- Closes the top of an electronics box on a field robot; taken off by hand for service.
- It rests on a steel frame, 290 × 374 mm outside and 20 mm wide, over a foam gasket that is 3 mm thick and should end at 2 mm.
- M5 threads in the frame, from its middle: x = −135, 0 and 135 at y = ±177; x = ±135 at y = ±72. Button heads are 2.75 mm high.
- Above the gasket's underside there are only 20 mm to a girder, so the lid leaves sideways.
- Sun, rain and hosing.
- 40 a year.

With 20 mm of headroom the lid must be thin and flat, without a folded edge that would catch as it slides out. A plain sheet has to be stiff by itself, then, or it bows between screws up to 144 mm apart and the gasket leaks. I use 4 mm of 5052 aluminium. The same stiffness in steel would weigh about twice as much in the hand.

Gasket, lid and screw heads come to 2 + 4 + 2.75 mm, so about 11 mm remain under the girder.

Foam alone wouldn't stop the lid at those 2 mm: a firmly tightened M5 screw would crush the foam beside it, and the lid would bow up between the screws. So each screw gets two M5 washers, 10 mm across and 1 mm thick, between frame and lid. I ask the gasket's designer to open its ten screw holes to 10 mm for them. That leaves 5 mm of foam on each side of them.

The outline matches the frame, 290 × 374 mm with 3 mm corners, and ten 5.5 mm holes take up small errors in the welded frame. It is cut by laser and powder coated. The laser leaves the cut edges sharp, and hands hold the lid there, so they are broken by 0.3 mm all round before coating.

The model, in build123d:

```python
"""Short box lid."""

import math
from build123d import *

def grid(us, vs):
    return [(u, v) for u in us for v in vs]


def corners(u0, u1, v0, v1):
    return [(u0, v0), (u1, v0), (u1, v1), (u0, v1)]


def centred(wide, long):
    return -wide / 2, wide / 2, -long / 2, long / 2


def grown(box, by):
    return box[0] - by, box[1] + by, box[2] - by, box[3] + by


CLEAR = {3: 3.4, 4: 4.5, 5: 5.5, 6: 6.6, 8: 9, 10: 11, 12: 13.5, 16: 17.5}  # ISO 273, medium
BASE = (Align.CENTER, Align.CENTER, Align.MIN)
BOXES = {
    "Long box": (570, 374, 192, 1.5, grid([-45, 0, 45], [130])),
    "Short box": (290, 374, 192, 1.5, grid(range(-102, 103, 34), [130]) + grid(range(-17, 86, 34), [164])),
    "Cabinet": (590, 578, 183, 2, grid(range(-102, 103, 34), [120]) + grid(range(-85, 86, 34), [158])
                + grid([-136, -170, -204], [120]) + grid([-119, -153], [158]) + grid([136, 170, 204], [120]) + grid([119, 153, 187], [158])),
    "Module": (200, 330, 112, 2, [(33, 78), (-3, 78), (-55, 40)])}
BOX_RIM_W = 20
BOX_LID_T = 4
LID_END_SCREW = 72  # on each side of the girder above
EDGE_BREAK = 0.3  # the chamfer on cut edges that a hand meets


def outline(points, radius=0, plane=Plane.XY):
    """The sketch of a polygon; a corner's third number is a radius of its own."""
    if sum(p[0] * q[1] - q[0] * p[1] for p, q in zip(points, [*points[1:], points[0]])) < 0:
        points = points[::-1]
    radii = [p[2] if len(p) > 2 else radius for p in points]
    with BuildSketch(plane) as sketch:
        Polygon(*[p[:2] for p in points], align=None)
        for r in sorted(set(radii) - {0}):
            fillet([v for v in sketch.vertices() if any(q == r and math.dist(p[:2], (v.X, v.Y)) < 1e-5 for p, q in zip(points, radii))], r)
    return sketch.sketch


def slab(points, thick, radius=0, plane=Plane.XY, mode=Mode.ADD):
    extrude(outline(points, radius, plane), amount=thick, dir=plane.z_dir, mode=mode)


def block(x0, x1, y0, y1, z0, z1, radius=0, mode=Mode.ADD):
    slab(corners(x0, x1, y0, y1), z1 - z0, radius, Plane.XY.offset(z0), mode)


def bosses(diameter, spots, start, end, plane=Plane.XY, mode=Mode.ADD):
    with Locations(*[Location(plane) * Pos(u, v, min(start, end)) for u, v in spots]):
        Cylinder(diameter / 2, abs(end - start), align=BASE, mode=mode)


def holes(diameter, spots, start=-1, end=30, plane=Plane.XY):
    bosses(diameter, spots, start, end, plane, Mode.SUBTRACT)


def broken_edges(piece, axis=Axis.Z):
    """Chamfers the two end faces along the axis all round."""
    levels = piece.edges().group_by(axis)
    chamfer(levels[0] + levels[-1], EDGE_BREAK)


def sheet_frame(outer, wide, thick, radius=3, hole=0, spots=(), inner_radius=None):
    """A flat frame, or with no width a full plate."""
    with BuildPart() as frame:
        block(*outer, 0, thick, radius)
        if wide:
            block(*grown(outer, -wide), 0, thick, inner_radius or radius, Mode.SUBTRACT)
        if spots:
            holes(hole, spots)
    return frame.part


def lid_screws(kind):
    u, v = [size / 2 - BOX_RIM_W / 2 for size in BOXES[kind][:2]]
    bays = round(u / 90 + 0.4)
    return grid([u * (2 * k / bays - 1) for k in range(bays + 1)], [-v, v]) + grid([-u, u], [-LID_END_SCREW, LID_END_SCREW])


kind = "Short box"
wide = 0
thick = BOX_LID_T
hole = CLEAR[5]

with BuildPart() as lid:
    add(sheet_frame(centred(*BOXES[kind][:2]), wide, thick, 3))
    broken_edges(lid)
    holes(hole, lid_screws(kind))  # two M5 washers under each keep the lid 2 mm off the frame

result = lid.part
```
